- Foot of a robot arm: carries the first joint and takes in the supply cable. 4,000 a year.
- Datum: pedestal face z = 0, on the joint's axis.
- Pedestal: four M8 bolts with 16 mm washers at 45°, 135°, 225° and 315°, and two 8 mm pins at 0° and 180°, all on Ø132. Its top is 200 mm square.
- Joint: a Ø105.9 spigot enters 10.5 mm from the top face at z = 100. Ten radial M4 countersunk screws at z = 95, first at 18°; a 3 mm index pin at 0° stands out 3 mm. A rubber ring covers the screws on Ø113 × 10.5; the joint's outside is Ø116.
- Below: a Ø120 × 1.5 cover, O-ring 106 × 1.5, eight M3 screws on Ø113.4.
- Side, at 90°, z = 24: M16 × 1.5 connector with a 19 mm hexagon, tightened by socket wrench.
- Overload: 200 N m of tilt or twist. IP54.

Almost every face is round about one axis, so the base is turned from 6061-T6, then milled, drilled and anodised.

A Ø106 bore runs right through, which seats the spigot and leaves room for leads. The outside widens from Ø116 at the neck to a Ø149 foot, enough to surround bolts on Ø132.

Four scallops open outward above the bolts. Their floors leave 15 mm of foot under the washers, and 4.7 mm of wall remains to the bore. The washers clear the scallop by 0.3 mm.

The weakest ring is the Ø113 band with its ten countersinks. At 200 N m it sees under 10 MPa, so the wall there, 3.5 mm, is set by the screw heads and the rubber ring.

The cover lies in a 3.5 mm recess, so it never touches the pedestal; the O-ring sits in a step 1.2 mm deeper. The connector gets a flat Ø29 spot face, which admits the socket wrench.

The model, in build123d:

```python
"""Base."""

from math import radians, sin, tan
from types import SimpleNamespace as Sizes
from build123d import *

SHOULDER_HEIGHT = 162.5
LEAD_IN = 0.4
DRAFT = 1.5
PITCH = {3: 0.5, 4: 0.7, 6: 1}
CLEARANCE = {3: 3.4, 4: 4.5, 6: 6.6}
SUNK_HEAD = 2.24  # ISO 10642, times the thread
DRILL_POINT = 118
COLLAR = 2
BARREL_WALL = 3
BRAKE_RING_T = 1.52
LINING_T = 0.8
PRESSURE_WASHER_T = 0.91
HUB_SEAT = 4.5
PLATE_T = 3.5
PLATE_SPIGOT = 1.5
NOSE_PLAY = 0.3
BOARD_T = 1.6
BOARD_SPACER = 12
ENCODER_T = 3
ENCODER_GAP = 0.6
READER = (5, 8, 2.4)
INDEX_NOTCH = 3.2
SEAM_SINK = 0.25
POWER = Sizes(pitch=3.5, ends=6, deep=6, high=10, body=(4, 3.5), mated=17, hole=1.4, amps=14)  # Molex Ultra-Fit


def module(**sizes):
    """A joint's sizes, with the stations along its axis that follow from them."""
    s = Sizes(**sizes)
    s.face = s.seam + s.gap
    s.spline_z = s.seam + COLLAR
    s.race_z = s.spline_z + s.spline_w
    s.ledge_z = s.spline_z + s.gear_length
    s.brim_z = s.ledge_z - s.brim
    s.journal_r, s.seat_r, s.bearing_w = s.bearing[0] / 2, s.bearing[1] / 2, s.bearing[2]
    s.front_z = s.ledge_z - s.bearing_w + 1
    s.stack_z = s.ledge_z + s.web + s.coil_gap + s.winding
    s.stack_top = s.stack_z + s.stack
    s.brake_z = s.stack_top + s.winding + 2
    s.washer_z = s.brake_z - LINING_T - PRESSURE_WASHER_T
    s.collar_z = s.washer_z - s.clutch_spring
    s.nut_z = s.brake_z + BRAKE_RING_T + LINING_T
    s.flat = s.clutch_thread / 2 - 0.55
    s.rear_z = s.brake_z + 8
    s.nose_r = s.journal_r - 0.5
    s.nose_z = s.spline_z - s.seal[1] + 0.5
    s.track_top = s.spline_z + 1
    s.nose_bore = s.tube[0] / 2 + NOSE_PLAY
    s.tail_r = min(s.nose_r, s.tube_bearing[1] / 2)
    s.hub_z = s.rear_z + s.bearing_w
    s.tube_bearing_z = s.hub_z + HUB_SEAT + 0.5
    s.ring_seat_r = s.tube_bearing[0] / 2 - 0.25
    s.deck_z = s.rear_z + PLATE_SPIGOT
    s.plate_top = s.deck_z + PLATE_T
    s.board_z = s.plate_top + BOARD_SPACER
    s.board_top = s.board_z + BOARD_T
    s.motor_ring_z = s.board_z - READER[2] - ENCODER_GAP - ENCODER_T
    s.output_ring_z = s.board_top + READER[2] + ENCODER_GAP
    s.barrel_r = s.stator_r + BARREL_WALL
    s.lip_r = s.seat_r - 1.8
    s.flange_z = s.seam - s.band
    s.tube_z = s.flange_z + 1
    return s


LARGE = module(
    name="Large", r=58, seam=-62.5, port=75.5, blend=10, rim=(9, 39, 59), crown=(53, 72), cap_edge=10,
    gap=1.5, band=10.5, ring_t=1.5, post_r=49.5, posts=(20, 8, 20),
    wall=4, cap_wall=2.5, bore=53, mouth_r=55.4, collar_r=54.7, ledge=6.5, web=4,
    screw=4, seam_screws=10, seam_screw=10, seam_row=5,
    gear_r=55, gear_length=34, spline_r=42.5, spline_w=11, pitch_r=32, race_r=44, brim=4,  # size 25 hat gear
    gear_row=51, gear_screws=12, gear_phase=15, gear_screw=30, output_row=38.5, output_screws=16, output_screw=25,
    bearing=(25, 37, 7), stator_r=42.5, air_r=27.25, stack=23, winding=4.5, coil_gap=1.5, shaft_r=14, shaft_bore=10.25,
    plate_row=46.5, core_row=46.5, brake_r=29, tube=(19.05, 14.2), tube_seat_r=9.2, encoder_r=19, board_r=53.5,
    clutch_r=18, lining_r=20.5, clutch_spring=2.5, clutch_thread=27, spring_r=15.4, tube_bearing=(17, 23, 4), hub_r=13.5, track_r=11, seal=(14, 4),
    phase=POWER, plug_r=24.5, drop_r=47.5, motor_lead_d=2, power_way=(322, 228), bus_way=20, port_way=125, heat_ribs=(29.5, 36.5),
)
BASE_R, BASE_FOOT, BASE_NECK = 74.5, 17, 85
BASE_H = SHOULDER_HEIGHT + LARGE.seam
BASE_ROW, BASE_HOLE = 66, 8.5
BASE_DOWEL, BASE_DOWEL_DEPTH = 8, 9
SCALLOP_R, SCALLOP_ROW, SCALLOP_FLANK, SCALLOP_Z = 10, 67.7, 45, 15  # room for an ISO 7089 M8 washer
COVER_R = 60
COVER_RECESS = 3.5
COVER_ROW = 56.7
COVER_SCREWS = 8
COVER_PHASE = 22.5
O_RING_CORD, COVER_SEAL_DEPTH = 1.5, 1.2
INLET_Z = 24
INLET_Y = 69.5
INLET_SPOT = 29
INLET_THREAD = 16


def lean(height, angle=DRAFT):
    return height * tan(radians(angle))


ON_FLOOR = (Align.CENTER, Align.CENTER, Align.MIN)


def outline(*corners):
    """A polygon. A corner's third number rounds it, or chamfers it if negative."""
    with BuildSketch() as sketch:
        Polygon(*[c[:2] for c in corners], align=None)
        for x, y, size in (c for c in corners if len(c) > 2):
            corner = sketch.vertices().sort_by_distance((x, y, 0))[0]
            if size > 0:
                fillet(corner, size)
            else:
                chamfer(corner, -size)
    return sketch.sketch


def half_section(*corners):
    """An outline of radii and heights, to be revolved about z."""
    return Plane.XZ * outline(*corners)


def spaced(count, phase=0):
    return [phase + 360 * k / count for k in range(count)]


def around(r, z, angles, down=False):
    """Places on a bolt circle, looking up or down."""
    return [Rot(0, 0, a) * Pos(r, 0, z) * Rot(180 * down, 0, 0) for a in angles]


def radial(r, z, angles):
    """Places on a cylinder, looking outward."""
    return [Rot(0, 0, a) * Pos(r, 0, z) * Rot(0, 90, 0) for a in angles]


def hole(*steps, point=False, sink=0, above=0.3):
    """What a hole takes away: steps of (diameter, depth) down from z = 0, with a drill point or a countersink."""
    corners, top = [(0, above)], above
    if sink:
        corners, top = [(0, above), (sink / 2, above), (sink / 2, 0)], (steps[0][0] - sink) / 2
    for d, depth in steps:
        corners += [(d / 2, top), (d / 2, -depth)]
        top = -depth
    with BuildPart() as cutter:
        revolve(half_section(*corners, (0, top - point * lean(steps[-1][0] / 2, 90 - DRILL_POINT / 2))), Axis.Z)
    return cutter.part


def tapped(d, depth):
    return hole((d, depth), (d - PITCH[d], depth + 2 * PITCH[d]), point=True)


def reamed(d, depth):
    return hole((d, depth), (round(d - 0.2, 1), depth + 0.6), point=True)


def cut(cutter, places):
    add([place * cutter for place in places], mode=Mode.SUBTRACT)


def seam_angles(s):
    return spaced(s.seam_screws, 180 / s.seam_screws)


def seam_screws(s):
    return radial(s.r - s.ring_t - SEAM_SINK, -s.seam_row, seam_angles(s))


def cut_port(s, place):
    """End face, ring band, spigot bore, index notch and countersunk screw holes."""
    depth = s.band + 1
    revolve(place * half_section((0, 5), (0, -depth), (s.bore, -depth), (s.bore, -LEAD_IN), (s.bore + LEAD_IN, 0), (s.r - s.ring_t, 0),
                                 (s.r - s.ring_t, -s.band), (s.r + 3, -s.band), (s.r + 3, 5)), Axis.Z.located(place), mode=Mode.SUBTRACT)
    extrude(place * outline((s.bore - 1, -INDEX_NOTCH / 2), (s.r, -INDEX_NOTCH / 2), (s.r, INDEX_NOTCH / 2), (s.bore - 1, INDEX_NOTCH / 2)),
            amount=s.seam_row + INDEX_NOTCH / 2 + 0.2, both=True, mode=Mode.SUBTRACT)
    cut(hole((CLEARANCE[s.screw], 5), sink=SUNK_HEAD * s.screw), [place * at for at in seam_screws(s)])


def scallop():
    """One bolt pocket of the base, on +x."""
    apex, mouth = SCALLOP_ROW - SCALLOP_R / sin(radians(SCALLOP_FLANK)), BASE_R + 5
    half = lean(mouth - apex, SCALLOP_FLANK)
    return outline((apex, 0, SCALLOP_R), (mouth, -half), (mouth, half))


BASE_SEAM = Pos(0, 0, BASE_H)
INLET = radial(INLET_Y, INLET_Z, [90])[0]

s = LARGE
with BuildPart() as base:
    revolve(half_section((s.bore, COVER_RECESS), (COVER_R + 0.3, COVER_RECESS), (COVER_R + 0.3, 0, -LEAD_IN), (BASE_R, 0, -0.8), (BASE_R, BASE_FOOT, 15),
                         (s.r, BASE_NECK, 30), (s.r, BASE_H), (s.bore, BASE_H)), Axis.Z)
    Cylinder(s.bore + O_RING_CORD, COVER_RECESS + COVER_SEAL_DEPTH, align=ON_FLOOR, mode=Mode.SUBTRACT)
    cut_port(s, BASE_SEAM)
    for angle in spaced(4, 45):
        extrude(Rot(0, 0, angle) * Pos(0, 0, SCALLOP_Z) * scallop(), amount=BASE_H, mode=Mode.SUBTRACT)
    cut(hole((BASE_HOLE, SCALLOP_Z)), around(BASE_ROW, SCALLOP_Z, spaced(4, 45)))
    cut(reamed(BASE_DOWEL, BASE_DOWEL_DEPTH), around(BASE_ROW, 0, spaced(2), down=True))
    cut(tapped(3, 8), around(COVER_ROW, COVER_RECESS, spaced(COVER_SCREWS, COVER_PHASE), down=True))
    cut(hole((INLET_SPOT, 0), (INLET_THREAD, 20), above=10), [INLET])

result = base.part
```
